- Carries a camera with its ring light to one side of a robot's tool axis.
- Origin: the tool axis, on the end face of a 44 mm round spacer that the piece lies on.
- Four M5 screws come through the piece and the spacer, on a 31.5 mm circle at 45°. Their heads (8.5 mm across) lie on the camera's side.
- The camera is 60 mm square with 8 mm corner radii, its middle at x 38, y 45. Its M4 threads are at (58, 25), (18, 65) and (58, 65), 8 mm deep, and open toward the piece.
- Camera and light weigh 0.3 kg; allow 5 g.
- Ten a year, indoors.

Spacer and camera overlap only at a corner, so one flat plate can carry both. Its outline wraps the spacer's round end and the camera's square and joins them with straight edges.

The tight spot is the M5 head at (11.1, 11.1), beside the camera's rounded corner. It clears by 0.6 mm, so the camera can lie flat on the plate.

The load is small: 0.3 kg at 5 g is 15 N, 59 mm from the axis, or about 3 MPa across a 40 mm wide strip of the 6.35 mm plate. Aluminium 6061-T6 keeps the weight off the arm.

The laser cuts the outline, and the 5.5 and 4.5 mm clearance holes are drilled. The plate is painted black.

The part in OpenSCAD (millimetres):

```openscad
// Camera plate.

$fn = 96;
eps = 0.01;

CLEAR_M4 = 4.5;
CLEAR_M5 = 5.5;

FLANGE_PCD = 31.5;  // ISO 9409-1-31.5-4-M5

CAMERA_PLATE = 6.35;
CAMERA_OFFSET = [38, 45];
CAMERA_WIDTH = 60;
CAMERA_BOLTS = [[20, -20], [-20, 20], [20, 20]];

x = CAMERA_OFFSET[0];
y = CAMERA_OFFSET[1];
w = CAMERA_WIDTH / 2;

// corners (x, y, radius)
outline = [
    [-22, -22, 20],
    [20, -22, 10],
    [x + w, y - w, 6],
    [x + w, y + w, 6],
    [x - w, y + w, 6],
    [-22, 20, 10]
];

function unit(v) = v / norm(v);
function xy(c) = [c[0], c[1]];

// The centre of the arc that rounds corner p, between its neighbours a and b.
function arc_centre(a, p, b, r) =
    let (u = unit(a - p), v = unit(b - p), half = acos(u * v) / 2)
    p + unit(u + v) * r / sin(half);

// The convex face inside corners (x, y, radius).
module rounded(corners) {
    n = len(corners);
    hull()
        for (k = [0 : n - 1])
            translate(arc_centre(xy(corners[(k + n - 1) % n]), xy(corners[k]),
                                 xy(corners[(k + 1) % n]), corners[k][2]))
                circle(r = corners[k][2]);
}

module drill(d) {
    translate([0, 0, -eps])
        cylinder(d = d, h = CAMERA_PLATE + 2 * eps);
}

module tool_bolts() {
    for (k = [0 : 3])
        rotate([0, 0, 45 + 90 * k])
            translate([FLANGE_PCD / 2, 0, 0])
                drill(CLEAR_M5);
}

module camera_bolts() {
    translate(CAMERA_OFFSET)
        for (spot = CAMERA_BOLTS)
            translate(spot)
                drill(CLEAR_M4);
}

difference() {
    linear_extrude(height = CAMERA_PLATE)
        rounded(outline);
    tool_bolts();
    camera_bolts();
}
```
